Each side of a cart's frame needs closing against drip and splashes, which makes 20 parts a year. With the frame's lower front corner as datum, the side is 565 mm long and 230 mm high, made of 30 mm slotted bars along all four edges. The slots' centre lines lie 15 mm in from each edge and take M6 nuts anywhere. The part is taken off for every electrical repair. The frame's front and rear panels reach 5 mm past its sides and stand 565 mm apart, across the ends of this part. A 310 mm tyre runs past, its axle 530 mm behind the datum and 67 mm below it, its inner side 40 mm outside the frame, and the top of a turning hub lies 7 mm below the frame's lower edge. The air is between 0 and 40 °C, and assembly is at about 20 °C. There is no load apart from knocks.

Nothing calls for a formed shape: the tyre passes 35 mm outside a 5 mm sheet, and the hub stays below its edge. So the panel is a plain 563 x 230 mm rectangle of black acrylic, laser-cut with a clean edge and no tooling or paint.

Eight screws hold it, four round the lower front corner and four round the upper rear one, at 30 mm steps along the slots. Two opposite corners stop it from swinging. With the other two corners, the lower rear four would lie behind the tyre, with about 30 mm between their heads and the rubber, where no straight key gets in. A bent 4 mm key does, with its short arm of 25 mm, but it turns them out of sight and only part of a turn at a time: each repair would mean that, or taking the wheel off too. The tyre reaches 88 mm above the lower edge, and the lowest rear screw is 155 mm above it, so that a repair needs only the eight screws: the loose panel lifts out between frame and tyre.

Acrylic grows more than aluminium, by about 0.047 mm per metre and degree. Over 535 mm and 20 degrees that is 0.5 mm. The holes are therefore 7.5 mm for M6 screws, which leaves 0.75 mm all round, and washers cover them and spread the pressure. The corners have a 1 mm radius.

A length of 565 mm would fill the whole space between the front and rear panels, with no room for cutting error or for the 0.53 mm that the panel outgrows the frame at 40 °C. So it is 563 mm long, 1 mm short at each end, with the holes still on the slots' centre lines.

The part in OpenSCAD (millimetres):

```openscad
// Side panel. x runs to the rear along the frame and y upward; the frame's lower front corner is at x = -530, y = 222.

$fn = 96;

HALF = 15;
FRAME_FRONT = -530;
FRAME_REAR = 35;
FRAME_LOW = 222;
FRAME_TOP = 452;
FRONT_Y = FRAME_FRONT + HALF;
REAR_Y = FRAME_REAR - HALF;
LOW_Z = FRAME_LOW + HALF;
TOP_Z = FRAME_TOP - HALF;
PANEL = 5;
PANEL_HOLE = 7.5;
PANEL_PITCH = 30;
PANEL_GAP = 1;  // at each end, to the front and rear panels
CORNER_R = 1;

// Round the lower front and upper rear corners, where the tyre hides no screw
SIDE_SCREWS = [
    for (k = [1, 2])
        each [
            [FRONT_Y + k * PANEL_PITCH, LOW_Z],
            [FRONT_Y, LOW_Z + k * PANEL_PITCH],
            [REAR_Y - k * PANEL_PITCH, TOP_Z],
            [REAR_Y, TOP_Z - k * PANEL_PITCH]
        ]
];

module rounded_box(x, y, r) {
    translate([x[0] + r, y[0] + r])
        offset(r = r)
            square([x[1] - x[0] - 2 * r, y[1] - y[0] - 2 * r]);
}

linear_extrude(PANEL)
    difference() {
        rounded_box([FRAME_FRONT + PANEL_GAP, FRAME_REAR - PANEL_GAP], [FRAME_LOW, FRAME_TOP], CORNER_R);
        for (p = SIDE_SCREWS)
            translate(p)
                circle(d = PANEL_HOLE);
    }
```
